- Pressing this button stops a robotic mower; pressed further, it frees a sprung hatch in front.
- Datum: the pivot pin's axis, 3 diameter. x across from the middle, y rearward, z up; mm.
- Hatch catches: x = ±21, 10 wide, tips at y = −5.5, z = 15.3. Hold them down when released.
- Switch plungers: x = ±52, y = 15.5, tops at z = 6. They trip after 0.8 and bottom at 3.5. They must trip before the hatch is free.
- Return spring: 10 outside, 0.8 wire, standing at x = 0, y = 35 on the console, z = −4.2. The console ends the stroke at 12 degrees.
- Frame opening, z = 21.8 to 24.8: corners (±36, 23), (±42, 11), (±63, 11), (±58, 52.7), widened by 0.75. Two frame ribs at x = ±30, y = 54 to 59, z = 19.2 stop the upward swing.
- Pin: carried by console lugs at x = ±23.2 to ±27.2. The way to it is through two frame slots at x = ±21, y = −4 to 6, up to z = 20.8, 4.3 wide at their narrowest.
- Hand push: 150 N. Sun and rain.
- 60,000 a year.

The order of events sets the geometry. Fingers over the plungers, 15.5 mm behind the pivot, trip the switches at about 3.7 degrees. The hooks lap the catches by 1.9 mm at about 15.3 mm above the pivot, so they let go at 1.9 / 15.3 rad, or 7.1 degrees. At 12 degrees the plungers are in by 3.1 mm, short of their 3.5 mm limit.

Two legs then stand on the console and take the push, so the switches do not. A push at the rear edge, 45 mm behind the pivot, puts 150 × 45 / 35 = 193 N on them. Each leg is about 12 mm² at its end, so one alone would see 16 MPa. Ribs above them run up to the top.

The button is a hollow cap with 2.2 mm walls, moulded in ASA for the sun. A tab at the rear catches under the frame's ribs, and a 7.6 mm ring centres the spring. Two arms at x = ±21 carry both pivot and hooks. Two slides core the 3.2 mm pivot holes; everything else draws straight.

The model, in CadQuery:

```python
"""Stop button, in the mower's coordinates: the brief's datum, the pivot pin's axis, lies at y = 33, z = 216.2."""

import math
import cadquery as cq

HATCH = [(28, -265, 60), (56, -248, 16), (68, -195, 200), (78, -105, 400), (78, 13, 6), (46, 13, 6), (39, 24, 6)]
CATCH_X, CATCH_Z, CATCH_PLAY, CATCH_SLOPE = 21, 231.5, 0.5, 26  # the latch; its faces are square to the line from the pivot
CATCH_OUT, CATCH_LAP = 3.5, 1.9  # the stop switches trip at 3.7 degrees of the button's swing, and the hooks let go at 7.1
FRAME_TOP = 241
BUTTON = [(36, 56, 4), (42, 44, 4), (63, 44, 7), (58, 84, 7)]
BUTTON_FOOT, BUTTON_TOP = 233, 250
PIVOT_Y, PIVOT_Z, PIN_D, BUTTON_SWING = 33, 216.2, 3, 12
BUTTON_SPRING_Y, STOP_SWITCH = 68, (52, 48.5)
SWITCH_H = 6.5
SWITCH_PLUNGER = 3.7
SWITCH_PRESSED = 3.1
CONSOLE_TOP = 212


def tan(angle):
    return math.tan(math.radians(angle))


def both(half):
    """A whole outline, anticlockwise, from its half at +x that runs toward +y."""
    return [*half, *((-p[0], *p[1:]) for p in half[::-1] if p[0])]


def outline(points, grow=0, z=0, plane="XY"):
    """The anticlockwise polygon, grown, at height z, its corners rounded (a third number is a corner's own radius)."""
    flat, ends = [cq.Vector(p[0], p[1], 0) for p in points], []
    for k, p in enumerate(flat):
        a, b = (p - flat[k - 1]).normalized(), (flat[(k + 1) % len(flat)] - p).normalized()
        turn = math.atan2(a.cross(b).z, a.dot(b))
        out = cq.Vector(a.y + b.y, -a.x - b.x, 0).normalized()
        p = p + out * (grow / math.cos(turn / 2))
        r = points[k][2] if len(points[k]) > 2 else 0
        r = max(r + math.copysign(1, turn) * grow, 0.3) if r and abs(turn) > 1e-6 else 0
        back = r * abs(math.tan(turn / 2))
        ends.append((p - a * back, p - out * math.copysign(r / math.cos(turn / 2) - r, turn), p + b * back, r))
    wire = cq.Workplane(plane).workplane(offset=z).moveTo(ends[0][0].x, ends[0][0].y)
    for k, (start, middle, end, r) in enumerate(ends):
        if r:
            wire = wire.threePointArc((middle.x, middle.y), (end.x, end.y))
        following = ends[(k + 1) % len(ends)][0]
        wire = wire.lineTo(following.x, following.y)
    return wire.close()


def stack(points, levels):
    """A solid through the outline at each (height, growth)."""
    wires = [outline(points, grow, z).val() for z, grow in levels]
    return cq.Workplane(obj=cq.Solid.makeLoft(wires, True))


def brick(x0, x1, y0, y1, z0, z1, draft=0):
    """A block from z0 to z1; with draft it narrows toward z1."""
    w, h, lean = x1 - x0, y1 - y0, 2 * abs(z1 - z0) * tan(draft)
    return (
        cq.Workplane("XY", origin=((x0 + x1) / 2, (y0 + y1) / 2, z0))
        .rect(w, h)
        .workplane(offset=z1 - z0)
        .rect(w - lean, h - lean)
        .loft(ruled=True)
    )


def paired(shape):
    return shape.union(shape.mirror("YZ"))


def below_pressed(z):
    """All of the button's room that comes to lie below z when it is pressed."""
    return brick(-70, 70, 20, 100, z - 30, z).rotate((0, PIVOT_Y, PIVOT_Z), (1, PIVOT_Y, PIVOT_Z), BUTTON_SWING)


SWITCH_TOP = CONSOLE_TOP + SWITCH_H + SWITCH_PLUNGER


def button_body(wall=0):
    return stack(both(BUTTON), [(BUTTON_FOOT, -wall), (FRAME_TOP + 1, -0.2 - wall), (BUTTON_TOP - 1 - wall, -4), (BUTTON_TOP - wall, -6)])


wall, hook = 2.2, HATCH[-1][1] + CATCH_OUT - CATCH_LAP
lip = both([(34, BUTTON[3][1] - 1, 1), (34, BUTTON[3][1] + 4.6, 1)])
button = (
    button_body()
    .union(stack(lip, [(BUTTON_FOOT, 0), (BUTTON_FOOT + 2.4, -2.4 * tan(1))]))
    .cut(stack(both(BUTTON), [(BUTTON_FOOT, -wall), (FRAME_TOP + 0.5, -wall - 0.2), (BUTTON_TOP - wall, -6)]))
)

barb = [(y, CATCH_Z + CATCH_PLAY + (y - hook - CATCH_LAP) * tan(CATCH_SLOPE)) for y in (hook, PIVOT_Y - 4)]
arm = [(hook, BUTTON_FOOT), *barb, (PIVOT_Y - 3.6, PIVOT_Z - 3.4, 3), (PIVOT_Y + 2, PIVOT_Z - 3.4, 3), (BUTTON[0][1] + wall, BUTTON_FOOT - 6), (BUTTON[0][1] + wall + 0.1, BUTTON_FOOT)]
button = button.union(paired(
    outline(arm, z=CATCH_X - 2, plane="YZ").extrude(4)
    .intersect(brick(CATCH_X - 1.7, CATCH_X + 1.7, 0, 80, BUTTON_FOOT, 210, 0.6))
))

gusset = [(BUTTON[0][1] - 14, BUTTON_FOOT), (BUTTON[0][1] + 1, BUTTON_FOOT), (BUTTON[0][1] + 1, BUTTON_FOOT + 4.6)]
lead_in = [(hook, BUTTON_FOOT), (PIVOT_Y - 1.5, BUTTON_FOOT), (PIVOT_Y - 3.5, BUTTON_FOOT + 2.6), (hook + 1.4, BUTTON_FOOT + 2.6)]
for web in (gusset, lead_in):
    button = button.union(paired(
        cq.Workplane("YZ", origin=(CATCH_X - 2, 0, 0)).polyline(web).close().extrude(4)
        .intersect(brick(CATCH_X - 1.7, CATCH_X + 1.7, 0, 80, BUTTON_FOOT, BUTTON_TOP, 1))
    ))
button = button.union(paired(
    brick(CATCH_X - 0.9, CATCH_X + 0.9, BUTTON[0][1] + 1, BUTTON[3][1] - 1, BUTTON_FOOT, BUTTON_TOP, -0.6)
    .intersect(button_body(1))
))

pivot_bore = cq.Workplane("YZ").center(PIVOT_Y, PIVOT_Z).circle((PIN_D + 0.2) / 2).extrude(70, both=True)
button = button.cut(pivot_bore)

lean = 8 * tan(0.5)
ring = (
    cq.Workplane("XZ", origin=(0, BUTTON_SPRING_Y, 0))
    .polyline([(2, BUTTON_TOP - 1), (3.8, BUTTON_TOP - 1), (3.8 - lean, BUTTON_TOP - 9), (2 + lean, BUTTON_TOP - 9)])
    .close()
    .revolve(360, (0, 0, 0), (0, 1, 0))
)
button = button.union(ring)  # centres the spring

x, y = STOP_SWITCH
finger = brick(x - 0.8, x + 0.8, y - 3, y + 3, PIVOT_Z, BUTTON_TOP, -0.5).cut(below_pressed(SWITCH_TOP - SWITCH_PRESSED))
button = button.union(paired(
    finger.intersect(button_body(1).union(brick(0, 70, 40, 60, PIVOT_Z, BUTTON_FOOT)))
))  # these press the switches
button = button.union(paired(
    brick(CATCH_X - 0.9, CATCH_X + 0.9, BUTTON_SPRING_Y - 4, BUTTON_SPRING_Y + 4, BUTTON_FOOT, CONSOLE_TOP, 0.5)
    .cut(below_pressed(CONSOLE_TOP))
))  # and these end the stroke

result = button
```
